- Job: carry the electronics of a survey drone between two upright frames in its body.
- Datum: centreline, at the rear face of the front frame; y runs aft.
- Frames: 3 mm thick, 213 mm apart face to face. Each has two slots, 24.2 × 3.2 mm, centred at x = ±55.
- Power board: four M3 pillars at x = ±65, y = 91.5 and 173.5.
- Flight controller: four M3 rubber dampers, 10 mm across, at x = ±51, y = 19.5 and 61.5.
- Radio: flat base 32 × 58 mm, centred at x = 88, y = 44.5.
- Room: 240 mm across.
- Load: under 0.5 kg of units, at 3 g along y when the drone lands tail down.
- Damp air; every gram counts.
- 20 a year.

The load is small, 0.5 × 9.81 × 3 = 15 N, and acts in the plane of the tray. A flat 3 mm birch plywood sheet is enough, and the laser cuts outline, tabs and holes in one pass. Varnish seals it against damp.

The sheet is 220 × 213 mm and fills the bay between the frames. Two tabs at each end, 24 mm wide and 3 mm long, enter the slots with 0.2 mm play and end flush with the frames' far faces. They place the tray while the glue sets.

All eight fixing holes are 3.4 mm, to clear M3. Two windows save mass where nothing rests: 104 × 66 mm under the power board and 76 × 44 mm under the flight controller. At least 12 mm of wood is left between window and screw hole. The side strip beside the smaller window stays whole, because the radio sits there.

The model, in FreeCAD:

```python
"""Avionics tray.

y runs aft from the drone's own origin, so the brief's datum, the rear face of the front frame, lies at y = -406.5. The tray's top face is at z = 0.
"""

import FreeCAD as App
import Part
from FreeCAD import Vector

PLY = 3
M3_CLEAR = 3.4
FRAME_Y = (-585, -408, -192, 77, 340)
TAB = 24
DECKS = ((-88, 84), (-60, 110), (-75, 64))  # top face and half width of payload deck, avionics tray and battery tray
DECK_TABS = (55, 55, 30)
BOARD_Y = -274
BOARD_HOLES = (130, 82)
PILOT_Y = -366
PILOT_DAMPERS = (102, 42)


def corners(size):
    return [Vector(i * size[0] / 2, j * size[1] / 2, 0) for i in (-1, 1) for j in (-1, 1)]


def about(size, middle=0):
    return middle - size / 2, middle + size / 2


def patch(x, y, radius=0):
    """A plate between the limits x and y, one ply thick, with its top face at z = 0."""
    plate = Part.makeBox(x[1] - x[0], y[1] - y[0], PLY, Vector(x[0], y[0], -PLY))
    if radius:
        upright = [e for e in plate.Edges if e.BoundBox.ZLength > PLY / 2]
        plate = plate.makeFillet(radius, upright)
    return plate


def bay(k):
    """From the back of frame k to the front of the next."""
    return FRAME_Y[k] + PLY / 2, FRAME_Y[k + 1] - PLY / 2


def through_frames(k):
    return bay(k)[0] - PLY, bay(k)[1] + PLY


def deck_outline(k):
    deck = patch(about(2 * DECKS[k][1]), bay(k))
    tabs = [patch(about(TAB, x), through_frames(k)) for x in about(2 * DECK_TABS[k])]
    return deck.multiFuse(tabs).removeSplitter()


def screw_holes(places, d=M3_CLEAR):
    return [Part.makeCylinder(d / 2, PLY, at - Vector(0, 0, PLY)) for at in places]


BOARD_POSTS = [Vector(0, BOARD_Y, 0) + at for at in corners(BOARD_HOLES)]
PILOT_POSTS = [Vector(0, PILOT_Y, 0) + at for at in corners(PILOT_DAMPERS)]

tray = deck_outline(1)
tray = tray.cut(patch(about(104), about(66, BOARD_Y), 8))
tray = tray.cut(patch(about(76), about(44, PILOT_Y), 8))
tray = tray.cut(screw_holes([*BOARD_POSTS, *PILOT_POSTS]))

result = tray
Part.show(result)
```
